In a robot vacuum, filtered air leaves the removable dust bin through a side port and enters the fan's duct. The joint between them needs a seal.

Interfaces:
- Both ports are 34 x 13 mm and face each other across a gap of 2.8 mm.
- The duct has a flat ABS face, 43 x 24 mm, centred on the port. The seal stays on the duct.
- The bin slides past, parallel to this face, each time it is emptied. Its leading corner is rounded to 3.5 mm.

Conditions:
- 4,000 Pa of suction inside; fine dust, some damp.
- Little force on the bin, which the owner moves by hand.
- Small errors in the gap must be taken up.

100,000 a year are needed.

A bin that slides past calls for something soft and low in force, so the seal is a frame of foam, cut from sheet with a steel-rule die. That tool is cheap, and the flat shape needs nothing more.

The foam is 4 mm thick and the gap squeezes it to 2.8 mm, by 30 percent. That leaves it pressed when the gap is some tenths wider than planned, without braking the bin much.

The opening matches the 34 x 13 mm port, so no edge stands in the air stream. The frame is 4.2 mm wide at the ends and 4.5 mm above and below, slightly more than the foam is thick, which keeps it from rolling over as the bin passes. At 42.4 x 22 mm it stays within the duct's face, to which it is glued. The outer and inner corners have a 2 mm radius.

CAD program (FreeCAD, mm):

```python
"""Port gasket."""

import FreeCAD as App
import Part
from FreeCAD import Vector

AIR_PORT = (17, 21, 34)


def prism(x0, x1, y0, y1, r, start, end):
    """A rectangle with corners rounded to r, extruded from start to end along Z."""
    box = Part.makeBox(x1 - x0, y1 - y0, end - start, Vector(x0, y0, start))
    corners = [e for e in box.Edges if abs(e.tangentAt(e.FirstParameter).z) > 0.5]
    return box.makeFillet(r, corners)


half, high = AIR_PORT[0], (AIR_PORT[2] - AIR_PORT[1]) / 2
outer = prism(-half - 4.2, half + 4.2, -high - 4.5, high + 4.5, 2, 0, 4)
result = outer.cut(prism(-half, half, -high, high, 2, 0, 4))

Part.show(result)
```
